Keep a gear train and its grease away from leads and circuit boards in a crawler's body. Datum: the middle axle, y rearwards, z up, x outwards from the guard's inner face.
- Gears run from x 2 to 10; the rear one reaches y 141.3. The cover is at x 10.5.
- Loose wires cross behind y 149, and need a barrier from the rear gear between z −4 and 22.
- Bay: y −142 to 147, z ±27; corner radii 24 in front, 22 at the lower rear.
- Passing through: a 26 mm hub at y 0; a motor with its bracket, y −25.5 to −131, 11.2 high here. Two 13.5 mm pin heads at y ±57.5 and axle screws with 20 mm washers at y ±115 need clearance.
- Supports on the gears' side: 6.5 mm pilots at y −25, z ±22; M4 spacers at y ±90, z ±22.
- 50 a year.

The guard carries no load, so 1 mm sheet is enough. 5052-H32 bends without cracking and needs no coating in a dry, greased bay. At 50 a year, laser cutting and one bend need no tool.

The web follows the bay with 0.7 mm to spare at front, top and bottom. Its lower rear corner is cut off at a slant, because the bay is rounded there. The slant runs from y 126 on the bottom edge to z −19 on the rear edge at y 141. It covers the rear gear's teeth by 2.2 mm, and clears the wall by about 0.7 mm at its ends and 2.4 mm at most. A deeper slant, from y 120 to z −7, would leave up to 9.8 mm open to the wall, and bare the teeth to the leads, up to 3.6 mm in from their tips. Each thing that passes or comes close has an opening: 28 mm for the hub, 22 mm over the axle washers, 16 mm round the rear pin head, and a slot 107.5 × 16 mm for the motor, its bracket and the front pin head. The rest stays closed.

The rear edge turns outwards as a flange 10 mm high, from z −4 to 22. Its inner face is at y 143.5, 2.2 mm behind the gear, and its edge stops 0.5 mm short of the cover. Two 6.8 mm holes locate the guard on the pilots, and four of 4.5 mm take the M4 screws.

CAD program (CadQuery, mm):

```python
"""Left gear guard, drawn bent, with its web lying flat: the program's x, y and z are the brief's y, z and x."""

import cadquery as cq

CLEAR = {1.6: 1.8, 2: 2.2, 2.5: 2.9, 3: 3.4, 4: 4.5, 5: 5.5, 6: 6.4}
AXLE_PITCH = 115
ROOM_SIDE = [(-142, -27, 24), (147, -27, 22), (147, 48, 4.5), (137, 48, 4.5), (137, 27, 6), (-142, 27, 24)]
BEVEL_HUB = 26
GEAR_WASHER = 20
MOTOR_FACE = 38
MOTOR_L = 100
PINION_WINDOW = (14.5, 25.5)
POST_Y = 25
POST_Z = 22
POST_PILOT = 6.5
SADDLE_Y = 90
GUARD_T, GUARD_BEND_Y, GUARD_FLANGE, GUARD_SLOT = 1, 142.5, (-4, 22, 10), 16  # flange: from, to, height


def guard_web():
    """The flat of a gear guard up to its bend."""
    (front, low, corner), (start, end, _), notch = ROOM_SIDE[0], GUARD_FLANGE, GUARD_BEND_Y - 1.5
    slot = (PINION_WINDOW[1] - 1, MOTOR_FACE + MOTOR_L - 6)
    left, top = front + 0.7, -low - 0.7
    slant = notch - 16.5 + 0.7 * 16.5 / 8  # the slant clears the bay's rounded corner and covers the rear gear's teeth

    web = (
        cq.Workplane("XY")
        .polyline([(left, top), (left, -top), (slant, -top), (notch, low + 8), (notch, top)])
        .close()
        .extrude(GUARD_T)
        .edges("|Z and <X")
        .fillet(corner)
        .edges("|Z and >X and >Y")
        .fillet(2)
    )
    tab = cq.Workplane("XY", origin=(notch - 1, start, 0)).box(
        GUARD_BEND_Y - notch + 1, end - start, GUARD_T, centered=False
    )
    window = (
        cq.Workplane("XY", origin=(-sum(slot) / 2, 0, 0))
        .box(slot[1] - slot[0], GUARD_SLOT, 4 * GUARD_T)
        .edges("|Z")
        .fillet(2)
    )
    return (
        web.union(tab)
        .cut(window)
        .faces(">Z")
        .workplane(origin=(0, 0, 0))
        .pushPoints([(0, 0)])
        .hole(BEVEL_HUB + 2)
        .pushPoints([(-AXLE_PITCH, 0), (AXLE_PITCH, 0)])
        .hole(GEAR_WASHER + 2)
        .pushPoints([(AXLE_PITCH / 2, 0)])
        .hole(GUARD_SLOT)
        .pushPoints([(-POST_Y, k * POST_Z) for k in (-1, 1)])
        .hole(POST_PILOT + 0.3)
        .pushPoints([(i * SADDLE_Y, k * POST_Z) for i in (-1, 1) for k in (-1, 1)])
        .hole(CLEAR[4])
    )


(start, end, height), y, t = GUARD_FLANGE, GUARD_BEND_Y, GUARD_T
flange = (
    cq.Workplane("XZ", origin=(0, start, 0))
    .moveTo(y - 1, 0)
    .lineTo(y, 0)
    .tangentArcPoint((y + 2 * t, 2 * t), relative=False)
    .lineTo(y + 2 * t, height)
    .lineTo(y + t, height)
    .lineTo(y + t, 2 * t)
    .tangentArcPoint((y, t), relative=False)
    .lineTo(y - 1, t)
    .close()
    .extrude(start - end)
)

result = guard_web().union(flange)
```
